- A pump of 12.5 kg is lifted into a chemical cabinet by one person, with a handle at each end. Design that handle.
- Datum: midway between its feet, on top of the 6 mm chassis plate; x points outward, to the pump's end.
- The feet stand on the plate at y = ±58.5, over Ø5.5 holes that are reached from below. On the way they pass a 1.2 mm deck through Ø10.3 holes.
- At one end a filter housing of Ø84 stands inboard, with its axis at x = -55. It rises to z = 58 and is slimmer above. Fingers must fit between it and the grip.
- At either end a clamp ring of Ø114.3 lies inboard, with its axis at x = -55 too, from z = 10.7 to 25.7. Once unscrewed, it must lift off past the grip.
- Nothing may pass the box's end wall, at x = 14.8.
- Worst load: the whole pump hangs from one handle, tilts and pulls it sideways. Take 130 N at the grip.
- Resist and solvent are wiped off it.
- 600 a year, two to a pump.

Bent rod does this with no joint: 304, Ø9.525, polished so that it wipes clean.

The hard case is a sideways pull on one handle. Each foot takes half of 130 N at a lever of 62.5 mm, and its weakest section is the rod round the M5 thread, with a modulus of 78 mm³: 130 x 62.5 / 2 / 78 = 52 MPa, about a quarter of 304's yield.

The legs rise straight for 35 mm and then lean out by 15°, which moves the grip 7.4 mm outward. That leaves 15.6 mm for fingers beside the filter housing, where an upright handle would leave 8.2. The grip's outside comes to x = 12.1, still short of the end wall.

The clamp ring needs the lean as well. Its edge reaches x = 2.2 and the grip's inside lies at x = 2.6, so it passes with 0.5 mm to spare, and being loose by then it can be moved another 1 mm inboard. An upright grip would overlap it by 6.9 mm.

Bends of 14.5 mm radius leave 117 - 29 = 88 mm of straight grip.

M5 x 16 screws come up through the plate and reach 10 mm into threads 12 deep. The feet are drilled and tapped in a jig after bending, so that their span holds.

The model, in build123d:

```python
"""Handle."""

from math import radians, tan
from build123d import *

M5 = (5, 0.8)
HANDLE_D = 9.525
HANDLE_SPAN = 117
HANDLE_KNEE, HANDLE_H, HANDLE_LEAN, HANDLE_BEND = 35, 62.5, 15, 14.5
HANDLE_TAP = 12
POINT = 0.3  # length of a 118 degree drill's point, in diameters
TOP = (Align.CENTER, Align.CENTER, Align.MAX)
FLIP = Rot(180, 0, 0)
HANDLE_FEET = [Pos(0, k * HANDLE_SPAN / 2, 0) for k in (-1, 1)]


def profile(*corners):
    """Half section of a round piece, from its (radius, z) corners; a third number rounds the corner."""
    with BuildSketch(Plane.XZ) as section:
        Polygon(*[corner[:2] for corner in corners], align=None)
        for r, z, *rounded in corners:
            if rounded:
                fillet(section.vertices().sort_by_distance((r, z))[0], *rounded)
    return section.sketch


def drilling(d, depth):
    """A blind hole down from z = 0, with the drill's point."""
    with BuildPart() as part:
        revolve(profile((0, 0), (d / 2, 0), (d / 2, -depth), (0, -depth - POINT * d)), Axis.Z)
    return part.part


def tapping(thread, depth):
    """A blind thread down from z = 0, drilled three pitches deeper."""
    d, pitch = thread
    with BuildPart() as part:
        Cylinder(d / 2, depth, align=TOP)
        add(drilling(d - pitch, depth + 3 * pitch))
    return part.part


def bent(corners, radius, d, wall=None):
    """Rod or tube along a line with rounded corners."""
    with BuildPart() as part:
        with BuildLine() as path:
            FilletPolyline(*corners, radius=radius)
        with BuildSketch(Plane(corners[0], z_dir=Vector(corners[1]) - Vector(corners[0]))):
            Circle(d / 2)
            if wall:
                Circle(d / 2 - wall, mode=Mode.SUBTRACT)
        sweep(path=path.wire())
    return part.part


def handle_path():
    out = (HANDLE_H - HANDLE_KNEE) * tan(radians(HANDLE_LEAN))
    leg = [(0, 0), (0, HANDLE_KNEE), (out, HANDLE_H)]
    return [Vector(x, -HANDLE_SPAN / 2, z) for x, z in leg] + [Vector(x, HANDLE_SPAN / 2, z) for x, z in leg[::-1]]


with BuildPart() as part:
    add(bent(handle_path(), HANDLE_BEND, HANDLE_D))
    with Locations(*[foot * FLIP for foot in HANDLE_FEET]):
        add(tapping(M5, HANDLE_TAP), mode=Mode.SUBTRACT)

result = part.part
```
